In a small air gripper, two of these pieces interleave, one turned half round about z, and pinch a part. Datum: midway between the guide rollers; x outward, z toward the part.
- Travel: 2.17 mm toward -x.
- Rollers: 3.49 mm diameter, 6.9 mm long, on fixed pins along y at x = ±3.75, z = 0.
- Hard liners at y = ±3.5.
- Drive: a lever fork 1.83 mm wide at x = -7.6, z = 0, filling y = -0.7 to 1.0. It pushes with up to 26 N. Both levers swing within y = ±1 and, above z = -3.1, stay outside x = ±5.8.
- Users' tips: two M2.5 screws at z = 12.7 and 18.4; inner face at x = 7.5 when open.
- Housing: sides at x = ±11.5, front at z = 8.7. A rod reaches z = -3.2 from below.
- Static loads: 58 N along z, either way; 0.53 N m about x; 0.26 N m about y and z.
- Dusty rooms; 8,000 a year.

A jaw, a guide and a drive point have to pass an identical piece within 7 mm of thickness. At 8,000 a year, metal injection moulding in stainless 420 gives that shape in one piece; hardening and grinding finish the running faces.

The jaw is 3.8 mm thick on a base 6.96 mm wide. Below it, a plate on one side only reaches to x = -9.2, under the other finger's base with 1.1 mm to spare. The plates leave 2.3 mm between them for the levers, and raised lands let them support each other.

The roller track is 3.5 mm wide, 1.5 mm deep and open at both ends, so a wheel grinds it in one pass. Windows in its floor let the rollers through.

The 1.8 mm drive stud is part of the finger and level with the rollers, so its sideways push adds no tilt. It bends at 26 x 1.3 / 0.57 = about 60 MPa. Its root has a 0.3 mm radius.

CAD program (CadQuery, mm):

```python
"""Finger."""

import math
import cadquery as cq

BODY_W = 23
BODY_L = 49.5
SLOT_W = 7.6
GUIDE_X, GUIDE_Z = 3.75, 40.8
PIVOT_X, PIVOT_Z = 8, 34.2
M25 = 2.5
LEAD = 0.3
STROKE = 2.6  # of the piston
INNER_ARM, UPPER_ARM = PIVOT_X, GUIDE_Z - PIVOT_Z
ROD_PIN_DROP, STUD_INSET = 1.2, 0.4  # when open, the fork pin stands below the pivots, and each stud inboard of its pivot
INNER_LEAN, UPPER_LEAN = math.degrees(math.atan(ROD_PIN_DROP / INNER_ARM)), math.degrees(math.atan(STUD_INSET / UPPER_ARM))
LEVER_SWING = INNER_LEAN + math.degrees(math.atan((STROKE - ROD_PIN_DROP) / INNER_ARM))
TRAVEL = STUD_INSET + UPPER_ARM * math.tan(math.radians(LEVER_SWING - UPPER_LEAN))
STUD_D, STUD_L, STUD_ROOT_R = 1.8, 2.1, 0.3  # each finger's drive stud is one piece with it
DRIVE_X = PIVOT_X - STUD_INSET
SHEET_T = 0.3
SIDE_PLAY = 0.04  # between the wear sheets
FINGER_W = SLOT_W - 2 * SHEET_T - SIDE_PLAY
OPEN_GAP, JAW_T, JAW_H = 15, 3.8, 12.5
BASE_GAP, BASE_PROUD = 4.7, 0.2
BASE_T = 3.5
TIP_HOLE_AT, TIP_HOLE_PITCH = 3, 5.7  # M2.5 for the user's tips
JAW_EDGE_R = 0.2
JAW_ROOT_R = 0.4  # a sharp root would crack in hardening
PLATE_GAP = 2.3  # the levers swing between the two plates
PLATE_FOOT, PLATE_NOSE, PLATE_CLEAR, PLATE_R, PLATE_ROOT_R = 2.9, 1.6, 1.1, 0.8, 0.5
PLATE_LEAD = 0.4  # steers the plate's foot past the levers
LAND_FROM, LAND_TO, LAND_GAP = -4, 5.2, 0.01  # between the levers the two plates bear on each other, so each is guided on both faces
TRACK_W, TRACK_DEPTH = 3.5, 1.5  # one straight ground groove for both guide sleeves, open at both ends
WINDOW_W, WINDOW_SLACK = 3.7, 0.1  # the sleeves pass through the groove's floor
JAW_IN, JAW_OUT = OPEN_GAP / 2, OPEN_GAP / 2 + JAW_T
BASE_TOP = BODY_L + BASE_PROUD - GUIDE_Z
JAW_TOP = BASE_TOP + JAW_H
TIP_HOLES = [JAW_TOP - TIP_HOLE_AT, JAW_TOP - TIP_HOLE_AT - TIP_HOLE_PITCH]
TRACK_FLOOR = TRACK_DEPTH - FINGER_W / 2
WINDOWS = [side * GUIDE_X + TRAVEL / 2 for side in (-1, 1)]
WINDOW_L = TRAVEL + 2 * WINDOW_SLACK


def corner(x, y):
    """The corner of a sketch at that place."""
    return cq.NearestToPointSelector((x, y, 0))


def jaw_profile():
    """Jaw and base, seen from the front"""
    under = BASE_TOP - BASE_T
    return (
        cq.Sketch()
        .polygon([
            (BASE_GAP / 2, under), (JAW_OUT, under), (JAW_OUT, JAW_TOP), (JAW_IN, JAW_TOP),
            (JAW_IN, BASE_TOP), (BASE_GAP / 2, BASE_TOP), (BASE_GAP / 2, under),
        ])
        .vertices(corner(JAW_IN, BASE_TOP)).fillet(JAW_ROOT_R).reset()
        .vertices(">Y").fillet(JAW_EDGE_R).reset()
        .vertices(corner(BASE_GAP / 2, BASE_TOP)).fillet(JAW_EDGE_R).reset()
    )


def plate_profile():
    """The plate that reaches across under the other finger's base"""
    nose, under = -DRIVE_X - PLATE_NOSE, BASE_TOP - BASE_T
    top = under - PLATE_CLEAR
    return (
        cq.Sketch()
        .polygon([
            (nose, -PLATE_FOOT), (JAW_OUT, -PLATE_FOOT), (JAW_OUT, under), (BASE_GAP / 2, under),
            (BASE_GAP / 2, top), (nose, top), (nose, -PLATE_FOOT),
        ])
        .vertices("<X").fillet(PLATE_R).reset()
        .vertices(corner(JAW_OUT, -PLATE_FOOT)).fillet(PLATE_R).reset()
        .vertices(corner(BASE_GAP / 2, top)).fillet(PLATE_ROOT_R).reset()
    )


def plate_inside(body):
    """Lead-in, land, windows and drive stud on the plate's inner face"""
    face = -PLATE_GAP / 2
    lead_in = (
        cq.Workplane("YZ", origin=(0, face, -PLATE_FOOT))
        .polyline([(-2 * PLATE_LEAD, -PLATE_LEAD), (PLATE_LEAD, -PLATE_LEAD), (PLATE_LEAD, 2 * PLATE_LEAD)])
        .close()
        .extrude(BODY_W, both=True)
    )
    pad = (
        cq.Workplane("XZ", origin=((LAND_FROM + LAND_TO) / 2, -LAND_GAP / 2, 0))
        .rect(LAND_TO - LAND_FROM, 2 * PLATE_FOOT)
        .extrude((PLATE_GAP - LAND_GAP) / 2 + PLATE_LEAD)
        .edges("|Y").fillet(LEAD)
    )
    windows = (
        cq.Workplane("XZ", origin=(0, -LAND_GAP / 2, 0))
        .pushPoints([(x, 0) for x in WINDOWS])
        .slot2D(WINDOW_L + WINDOW_W, WINDOW_W)
        .extrude(-LAND_GAP / 2 - TRACK_FLOOR)
    )
    mouth_w = WINDOW_W + 2 * LEAD
    mouths = (
        cq.Workplane("XZ", origin=(0, -LAND_GAP / 2, 0))
        .pushPoints([(x, 0) for x in WINDOWS])
        .slot2D(WINDOW_L + mouth_w, mouth_w)
        .extrude(LEAD, taper=45)
    )
    stud = (
        cq.Workplane("XY", origin=(-DRIVE_X, face, 0))
        .moveTo(0, STUD_L)
        .lineTo(STUD_D / 2, STUD_L)
        .lineTo(STUD_D / 2, STUD_ROOT_R)
        .tangentArcPoint((STUD_ROOT_R, -STUD_ROOT_R))
        .lineTo(0, 0)
        .close()
        .revolve(360, (0, 0, 0), (0, 1, 0))
    )
    return body.cut(lead_in).union(pad).cut(windows).cut(mouths).union(stud)


finger = cq.Workplane("XZ").placeSketch(jaw_profile()).extrude(FINGER_W / 2, both=True)
plate = (
    cq.Workplane("XZ", origin=(0, -PLATE_GAP / 2, 0))
    .placeSketch(plate_profile())
    .extrude((FINGER_W - PLATE_GAP) / 2)
)
finger = (
    finger.union(plate)
    .edges("|X")
    .edges(cq.NearestToPointSelector((JAW_IN, -PLATE_GAP / 2, BASE_TOP - BASE_T)))
    .fillet(PLATE_ROOT_R)
)
finger = plate_inside(finger)

# track for the guide sleeves, along the plate's outer face
track = (
    cq.Workplane("YZ", origin=(0, -FINGER_W / 2, 0))
    .rect(2 * TRACK_DEPTH, TRACK_W)
    .extrude(BODY_W, both=True)
)
finger = finger.cut(track)

# threads for the tips
tip_holes = (
    cq.Workplane("YZ", origin=(JAW_OUT, 0, 0))
    .pushPoints([(0, z) for z in TIP_HOLES])
    .circle(M25 / 2)
    .extrude(-JAW_T)
)
result = finger.cut(tip_holes)
```
